Job: one of two beams from which the right-hand spray arm unit of a field robot hangs. The unit weighs 11 kg.

Both beams run fore and aft between two cross rails whose facing sides are 1,060 mm apart. Measure from the front one. The unit's 4 mm base plate is pulled up against your underside by M6 screws at 215 and 575 mm. That underside lies 35 mm below the top of the frame. Solar modules rest on the frame top, so stay below it.

The inner of the two beams also carries half of a 7 kg electronics box, through cross beams that meet its side at 355 and 595 mm. Both beams should be the same piece.

Allow three times the weight for rough ground and trailer journeys. The screws can only be reached from below. 24 a year, outdoors.

The inner beam decides. At three times the weight it carries about 160 N from the arm unit and 100 N from the box. Bending is greatest at the rear screw, about 50 N m. A 30 × 30 × 2 box tube, weakened there by the screw's hole, sees about 33 MPa. Welded 6063 yields at about 65 MPa, so this section also serves the outer beam.

At 30 mm high its top stays 5 mm below the frame top. Under the arm unit's still weight it sags by about half a millimetre. That sag is constant and can be calibrated out.

It is sawn to 1,060 mm from 6063-T6 and welded between the rails. The inside cannot be reached for a nut, so the underside has two 9 mm holes, at 215 and 575 mm, for M6 blind rivet nuts. Their shallow countersinks let the base plate lie close.

CAD program (CadQuery, mm):

```python
"""Right carrier."""

import cadquery as cq

SIDES = (-1, 1)
RIVET_NUT_HOLE = 9
RAIL_W = 30
RAIL_WALL = 2
FRAME_REAR = 1590
TRACK_Y = (92, 330, 1420, FRAME_REAR - RAIL_W / 2)  # slotted cross rails
CARRIER_L = TRACK_Y[2] - TRACK_Y[1] - RAIL_W
DELTA_Y = (930, 740)
BASE_EAR_Y = 180


def box_tube(plane, width, height, wall, length):
    bore = cq.Workplane(plane).rect(width - 2 * wall, height - 2 * wall).extrude(length)
    return (
        cq.Workplane(plane)
        .rect(width, height)
        .extrude(length)
        .edges("|Y")
        .fillet(wall)
        .cut(bore)
    )


def carrier_holes(k):
    return [(DELTA_Y[k] + s * BASE_EAR_Y - TRACK_Y[1] - RAIL_W / 2, 0) for s in SIDES]


k = 1

underside = cq.Plane(origin=(0, 0, -RAIL_W / 2), xDir=(0, 1, 0), normal=(0, 0, -1))

beam = (
    box_tube("ZX", RAIL_W, RAIL_W, RAIL_WALL, CARRIER_L)
    .copyWorkplane(cq.Workplane(underside))
    .pushPoints(carrier_holes(k))
    .cskHole(RIVET_NUT_HOLE, RIVET_NUT_HOLE + 1, 90, depth=8)
)

result = beam
```
